Two middle shafts of a toy's gear train should share one gear, 400,000 a year. Each takes drive from a small pinion and hands it on, 2.67 times slower, to a wheel on the next shaft.

Datum: the thrust face at the inner end of a fixed steel pin, 1.0 mm thick. A second face stands at 3.5 mm.
- Driver: 9 teeth, shift +0.3, present from 0 to 1.7 mm in both places.
- Driven wheel: 24 teeth, shift -0.4, tip radius 3.78 mm, from 2.0 to 3.2 mm.
- Both: module 0.3, 20°, centres 4.95 mm, 0.1 mm of backlash.
- In one place a 1.5 mm axle passes 4.95 mm from the pin.
- Up to 6,000 rpm, both ways, lightly greased.
- Tooth force to the driven wheel: up to 1.4 N when jammed.

The centres and the driver's 9 teeth fix the input wheel: 4.95 / 0.15 - 9 = 24 teeth. Its tip radius of 3.78 mm clears the passing axle by 0.4 mm. The output pinion has 9 teeth.

The wheel is 1.2 mm wide and the pinion stands 1.9 mm beyond it. With the gear in mid-float, the wheel lies from 0.3 to 1.5 mm, inside the driver's teeth and 0.5 mm short of the next wheel. The pinion covers 1.5 to 3.4 mm, past both edges of that wheel. Overall length is 3.3 mm, so 0.2 mm of play remains.

A 1.9 mm hub, 0.2 mm high, takes the thrust, so the wheel's broad face doesn't rub. The 1.06 mm bore runs free on the pin.

Moulded nylon PA6 is tough and quiet here. The pinion's tooth is 0.75 mm high and 0.41 mm thick at its root, and is loaded over 1.2 mm of its width. 1.4 N at its tip gives about 6 x 1.4 x 0.75 / (1.2 x 0.41 x 0.41) = 31 MPa. Moist PA6 yields at about 45 MPa, so the tooth holds in a jam. The tool feeds all round the bore, which avoids a weld line.

The model, in build123d:

```python
"""Compound gear. z = 0 is the wheel's inner face, 0.3 mm out from the brief's datum in mid-float; the pinion points to +z."""

import math
from build123d import *

DOWN = (Align.CENTER, Align.CENTER, Align.MAX)
SIDES = (-1, 1)
LEAD_IN = 0.2
MODULE, PINION_TEETH, WHEEL_TEETH, PRESSURE = 0.3, 9, 24, 20
PINION_FORM = (PINION_TEETH, 0.3, 1.0, 1.5, 0.01)  # teeth; shift, addendum and dedendum in modules; thinning for backlash
WHEEL_FORM = (WHEEL_TEETH, -0.4, 1.0, 1.35, 0.07)  # 0.1 of backlash: free with the centres 0.1 too close, and in full contact 0.1 too wide
FACE = 1.2
PINION_FACE = 1.9
THRUST = 0.2
THRUST_D = 1.9
PIN_BORE = 1.06


def gear_outline(teeth, shift, addendum, dedendum, thinning):
    """Involute teeth, the first on +x."""
    pitch = MODULE * teeth / 2
    base, root, tip = pitch * math.cos(math.radians(PRESSURE)), pitch + MODULE * (shift - dedendum), pitch + MODULE * (shift + addendum)
    involute = lambda r: math.tan(math.acos(base / r)) - math.acos(base / r)
    thickness = MODULE * (math.pi / 2 + 2 * shift * math.tan(math.radians(PRESSURE))) - thinning
    half = lambda r: thickness / 2 / pitch + involute(pitch) - involute(max(r, base))
    point = lambda r, a: (r * math.cos(a), r * math.sin(a))
    start = max(base, root)
    radii = [start + (tip - start) * f for f in (0, 0.1, 0.3, 0.6, 1)]
    with BuildSketch() as outline:
        with BuildLine():
            for k in range(teeth):
                mid, following = (2 * math.pi * j / teeth for j in (k, k + 1))
                for way in SIDES:
                    Spline(*(point(r, mid + way * half(r)) for r in radii))
                    if root < base:
                        Line(point(root, mid + way * half(root)), point(base, mid + way * half(base)))
                ThreePointArc(point(tip, mid - half(tip)), point(tip, mid), point(tip, mid + half(tip)))
                ThreePointArc(point(root, mid + half(root)), point(root, (mid + following) / 2), point(root, following - half(root)))
        make_face()
    return outline.sketch


with BuildPart() as gear:
    extrude(gear_outline(*WHEEL_FORM), FACE, dir=(0, 0, 1))
    extrude(gear_outline(*PINION_FORM), FACE + PINION_FACE, dir=(0, 0, 1))
    Cylinder(THRUST_D / 2, THRUST, align=DOWN)
    with Locations(Location((0, 0, -THRUST), (180, 0, 0))):
        CounterSinkHole(PIN_BORE / 2, PIN_BORE / 2 + LEAD_IN / 2)

result = gear.part
```
